- Upright pivot of a front caster on a robotic mower. It swivels freely, and drops 8 mm when the mower is lifted, which a sensor above must notice.
- Datum: the underside of the lower bush, with the mower on the ground; up is positive.
- Two plain bushes with a 10 mm bore, from 0 to 17 and from 50 to 67.
- A plastic fork is moulded round the lower end. Its top touches the datum and its underside is at −18.
- A clip for an 8 mm groove, 1 mm thick, must catch on the upper bush after the drop.
- The sensor reads a magnet of 6 × 3 mm at the top. A rubber cap closes the space at +94.
- Load: a root stops one caster with 120 N, 62 mm below the datum.
- Wet, gritty; 20,000 a year.

The drop has to work by weight alone, with grit about. I grind the stem to 9.8 mm, which leaves 0.2 mm of play in the bushes. Stainless 303 turns well, resists the wet and hardly disturbs the magnet's field.

It runs from −15 to +93. The clip's groove starts at +75, 8 mm above the upper bush, so the clip lands after exactly the drop that the sensor needs. At the top a pocket of 6.1 × 3 mm takes the magnet flush, just under the cap.

The lower 15 mm sit in the fork. A groove there, 3 mm wide and 8 mm across at its bottom, fills with plastic and keeps the stem from pulling out.

At the lower bush a blocked wheel bends it with 120 × 62 = 7.4 Nm, or 80 MPa. In the lower groove it would be about 130 MPa even if the plastic took nothing, well under the steel's yield.

CAD program (CadQuery, mm):

```python
"""Caster stem. Here z = 0 is the ground; the brief's datum, the underside of the lower bush, lies at z = 102."""

import cadquery as cq

DROP = 8
STEM_D = 9.8
STEM_Z = (87, 195)
KING_Z = (103, 168)
CLIP_Z, CLIP_D, CLIP_T = KING_Z[1] + 1 + DROP, 8, 1  # DIN 6799
STEM_KEY = (5, 3)


def make_ring(inner, outer, height, z=0):
    return cq.Workplane("XY", origin=(0, 0, z)).circle(outer / 2).circle(inner / 2).extrude(height)


(low, high), r = STEM_Z, STEM_D / 2
groove = [(r, CLIP_Z), (CLIP_D / 2, CLIP_Z), (CLIP_D / 2, CLIP_Z + CLIP_T + 0.05), (r, CLIP_Z + CLIP_T + 0.05)]
stem = (
    cq.Workplane("XZ")
    .polyline([(0, low), (r - 0.6, low), (r, low + 0.6), *groove, (r, high - 0.6), (r - 0.6, high), (0, high)])
    .close()
    .revolve(360, (0, 0, 0), (0, 1, 0))
    # the groove that keys it in the fork, and the pocket of the lift-sensing magnet
    .cut(make_ring(CLIP_D, STEM_D + 1, STEM_KEY[1], low + STEM_KEY[0]))
    .cut(cq.Workplane("XY", origin=(0, 0, high)).circle(6.1 / 2).extrude(-3))
)

result = stem
```
